This cover closes the top of a small toy quadcopter's body and holds its power button. Heights are from the seam, which is also the axle's height; the nose is toward -y.

- Frame below: octagon, 44 across flats, wall 1.03. Each of its four square faces has a barb, 6.3 to the right of the face's middle seen from outside, 0.48 proud, catching 2.1 to 2.2 below the seam.
- A 4 mm steel axle leaves through both sides (±x) at 600 rpm; the cover is the upper half of its plain bearings.
- Lamp on the seam at the nose: 3 mm, flange 3.8 x 1 with its front at y -22.7.
- Switch plunger: 1.5 across at (0, 0.7), top at 11.7, stroke 0.15, force 1.5 N.
- Propeller blades sweep over the cover; stay below 14.7.
- Closed by hand without screws; no slides in the mould.
- Visible part, 100,000 a year.

With no screws and no slides allowed, the latches and the button have to be part of the moulding. I choose ABS for its finish and stiffness, with 1 mm side walls and a 0.92 mm roof.

ABS does not stretch far, so the four loops are made long. Notches free their legs from the wall for 1.8 mm above the seam. The last edge to pass the barb is the crossbar's upper one, 2.3 mm below the seam, so they then bend over 4.1 mm. Passing the barb strains them by 1.5 × 1.05 × 0.36 / 4.1² = 3.4%. Handbook limits for ABS snap-fits run from about 2% to 6% by grade, so the cover needs a tough one.

The button is a round tongue in the roof, cut free by a 0.5 mm slit and joined toward the nose. Its neck is thinned to 0.6 mm. A stem reaches down to the plunger and rests on it, so the tongue bends only the switch's 0.15 mm.

Half collars on the seam reach 2.6 mm out and are bored 4.2 for the axle. Four tongues inside the frame's wall centre the cover. The roof is a shallow dome that ends at 14.5, under the blades.

The part in CadQuery (millimetres):

```python
"""Canopy."""

import math
import cadquery as cq

WALL = 0.92
SHELL = 1.03
CANOPY_WALL = 1
DRAFT = 0.6
AXLE_Z = 29.5                               # also the seam of frame and canopy
LOOP_W, LOOP_GAP, LOOP_DROP = 4.8, 0.12, 3.5
WINDOW_W, WINDOW_DROP = 2.4, 2.3
BODY_LOOP_T = 1.05
BODY_LOOP_ROOT = 3.2
BODY_LOOP_FREE = 1.8
BODY_R = 22
SHOULDER_Z, CROWN_R, CROWN_Z, TOP_Z = 37.3, 17.1, 42.9, 44
BODY_LATCH = 6.3                            # from the middle of each square face
COLLAR_D, COLLAR_OUT, BEARING_D = 6.8, 2.6, 4.2
LAMP_D = 3
LAMP_FLANGE_D = 3.8
LAMP_FLANGE_T = 1
HEADLAMP_Y = -22.7
BUTTON_D, BUTTON_SLIT, BUTTON_NECK = 6.8, 0.5, 2.4
BUTTON_T, BUTTON_FLEX, STEM_D, STEM_Y = 0.6, (-3.7, -1.4), 1.8, 1      # thinned at the neck; the stem rests on the switch, so that it travels only the stroke
SWITCH_H = 1.2
PLUNGER_OUT = 0.4
BOARD_Z = 39
BOARD_T = 0.6


def slope(height, degrees=DRAFT):
    return height * math.tan(math.radians(degrees))


BOARD_TOP = BOARD_Z + BOARD_T
BODY_LATCHES = [cq.Location((0, 0, 0), (0, 0, 1), turn) * cq.Location((-BODY_LATCH, BODY_R, AXLE_Z)) for turn in (0, 90, 180, 270)]


def post(d, z0, z1, at=(0, 0), draft=DRAFT):
    """A round boss or core pin, d across at its free end z1 and growing by the draft toward z0."""
    root, free = d / 2 + slope(abs(z1 - z0), draft), d / 2
    low, high = (root, free) if z1 > z0 else (free, root)
    return cq.Workplane(obj=cq.Solid.makeCone(low, high, abs(z1 - z0), cq.Vector(*at, min(z0, z1))))


def rod(plane, d, start, end):
    """A cylinder at the height of the axle, along the normal of the plane."""
    return cq.Workplane(plane, origin=(0, 0, AXLE_Z)).workplane(offset=start).circle(d / 2).extrude(end - start)


def rib(xs, ys, z0, z1, draft=DRAFT):
    """A block that spans xs and ys at its free end z1 and grows by the draft toward z0."""
    width, depth = abs(xs[1] - xs[0]), abs(ys[1] - ys[0])
    grow = 2 * slope(abs(z1 - z0), draft)
    return (
        cq.Workplane("XY", origin=(sum(xs) / 2, sum(ys) / 2, z0))
        .rect(width + grow, depth + grow)
        .workplane(offset=z1 - z0)
        .rect(width, depth)
        .loft(ruled=True)
    )


def span(width, middle=0):
    return middle - width / 2, middle + width / 2


def octagons(*levels):
    wires = []
    for z, across in levels:
        corner = across / math.cos(math.radians(22.5))
        angles = [math.radians(22.5 + 45 * i) for i in range(8)]
        wires.append(cq.Wire.makePolygon([cq.Vector(corner * math.cos(a), corner * math.sin(a), z) for a in angles], close=True))
    return cq.Workplane(obj=cq.Solid.makeLoft(wires, True))


def loop_latch(sink, thick, root, free):
    """A loop that hangs past the seam z = 0, outside the wall y = 0; from free to root its two legs reach sink into that wall."""
    outer, half = LOOP_GAP + thick, LOOP_W / 2
    edge, flare = WINDOW_W / 2, slope(WINDOW_DROP + root + 1, 3)
    front = (
        cq.Workplane("XZ", origin=(0, 3, 0))
        .polyline([(-half + 0.06, -LOOP_DROP), (half - 0.06, -LOOP_DROP), (half, 0), (half - 0.04, root + 1),
                   (edge + flare, root + 1), (edge, -WINDOW_DROP), (-edge, -WINDOW_DROP), (-edge - flare, root + 1),
                   (-half + 0.04, root + 1), (-half, 0)])
        .close()
        .extrude(6)
        .edges("|Y and <Z")
        .fillet(1)
    )
    return (
        cq.Workplane("YZ", origin=(-LOOP_W, 0, 0))
        .polyline([(-sink, free), (LOOP_GAP - 0.05, free), (LOOP_GAP, -LOOP_DROP + 0.4), (LOOP_GAP + 0.25, -LOOP_DROP), (outer - 0.04, -LOOP_DROP),
                   (outer, 0), (outer - 0.03, root - 0.7), (outer - 0.7, root), (-sink, root)])
        .close()
        .extrude(2 * LOOP_W)
        .intersect(front)
    )


def loop_reliefs():
    """Notches in the canopy's wall behind the legs of its loops."""
    notches = [rib((k * (WINDOW_W / 2 + 0.1), k * (LOOP_W / 2 + 0.05)), (-CANOPY_WALL - 0.5, LOOP_GAP + 0.05), -0.1, BODY_LOOP_FREE, 1) for k in (-1, 1)]
    return [notch.val().moved(place) for place in BODY_LATCHES for notch in notches]


def collars():
    """Half collars on the seam, for the axle's two ends and the headlamp."""
    upper = cq.Workplane("XY", origin=(BODY_R, 0, AXLE_Z)).box(20, 20, 20, centered=(True, True, False))
    collar = (
        cq.Workplane("YZ", origin=(BODY_R - 0.5, 0, AXLE_Z))
        .circle(COLLAR_D / 2)
        .extrude(COLLAR_OUT + 0.5)
        .faces(">X")
        .edges()
        .fillet(0.6)
        .intersect(upper)
    )
    return [collar.rotate((0, 0, 0), (0, 0, 1), turn) for turn in (0, 180, 270)]


def seam_bores():
    """The axle's bearings and the headlamp's seat."""
    far = BODY_R + COLLAR_OUT + 1
    return [rod("YZ", BEARING_D, BODY_R - 1.5, far), rod("YZ", BEARING_D, -far, -BODY_R + 1.5),
            rod("XZ", LAMP_D + 0.2, BODY_R - 1.5, far), rod("XZ", BEARING_D + 0.4, BODY_R + COLLAR_OUT - 1, far),
            rod("XZ", LAMP_FLANGE_D + 0.15, -HEADLAMP_Y - LAMP_FLANGE_T - 0.05, -HEADLAMP_Y + 0.05)]


def dome(inset=0):
    """The faceted canopy, closed by a shallow sphere."""
    shoulder = BODY_R - slope(SHOULDER_Z - AXLE_Z, 1)
    run = (shoulder - CROWN_R) / (CROWN_Z - SHOULDER_Z)
    radius = (CROWN_R ** 2 + (TOP_Z - CROWN_Z) ** 2) / (2 * (TOP_Z - CROWN_Z))
    # the sphere's poles lie on y, so that its seam stays clear of the crown
    crown = cq.Workplane("XZ", origin=(0, 0, TOP_Z - radius)).sphere(radius - min(inset, WALL))
    return octagons(
        (AXLE_Z, BODY_R - inset),
        (SHOULDER_Z - 0.37 * inset, shoulder - inset),
        (TOP_Z + 1, shoulder - run * (TOP_Z + 1 - SHOULDER_Z) - 1.32 * inset),
    ).intersect(crown)


def button_slit():
    middle = (BUTTON_D - BUTTON_SLIT) / 2
    end = BUTTON_NECK / 2 + BUTTON_SLIT
    slit = (
        post(BUTTON_D, TOP_Z + 0.5, TOP_Z - 1.4, draft=3)
        .cut(post(BUTTON_D - 2 * BUTTON_SLIT, TOP_Z - 1.4, TOP_Z + 0.5, draft=3))
        .cut(rib(span(2 * end), (-BUTTON_D, 0), TOP_Z - 2, TOP_Z + 1, 0))
    )
    for k in (-1, 1):       # round ends, which start no crack
        slit = slit.union(post(BUTTON_SLIT + 0.1, TOP_Z + 0.5, TOP_Z - 1.4, (k * end, -math.sqrt(middle ** 2 - end ** 2)), 3))
    return slit


def make_canopy():
    canopy = (
        dome()
        .edges()
        .filter(lambda edge: AXLE_Z + 1 < edge.Center().z < CROWN_Z + 0.3)
        .fillet(0.5)
        .cut(dome(CANOPY_WALL))
    )
    canopy = canopy.union(post(BUTTON_D - 2 * BUTTON_SLIT - 0.3, TOP_Z - 0.5, TOP_Z - CANOPY_WALL - 0.15, draft=10))       # stiffens the button

    # the button bends where it is thinned
    flex = (
        rib(span(BUTTON_D - 1), BUTTON_FLEX, TOP_Z - 2, TOP_Z, 20)
        .intersect(post(BUTTON_D + 0.2, TOP_Z - 2, TOP_Z, draft=3))
        .intersect(dome(BUTTON_T))
    )
    canopy = canopy.cut(flex).cut(button_slit())
    canopy = canopy.union(post(STEM_D, TOP_Z - 0.5, BOARD_TOP + SWITCH_H + PLUNGER_OUT, (0, STEM_Y), 1))      # button stem

    for collar in collars():
        canopy = canopy.union(collar)
    for hollow in seam_bores() + loop_reliefs():
        canopy = canopy.cut(hollow)

    latch = loop_latch(0.4, BODY_LOOP_T, BODY_LOOP_ROOT, BODY_LOOP_FREE)
    for place in BODY_LATCHES:
        canopy = canopy.union(latch.val().moved(place))

    # tongues that centre it in the frame
    tongue = rib((BODY_R - SHELL - 1.1, BODY_R - SHELL - 0.12), span(1, 6.5), AXLE_Z, AXLE_Z - 1.5, 2)
    root = rib((BODY_R - SHELL - 1.16, BODY_R - 0.6), span(1.1, 6.5), SHOULDER_Z + 2, AXLE_Z).intersect(dome(WALL / 2))
    tongue = tongue.union(root)
    for turn in (45, 135, 225, 315):
        canopy = canopy.union(tongue.rotate((0, 0, 0), (0, 0, 1), turn))
    return canopy


result = make_canopy()
```
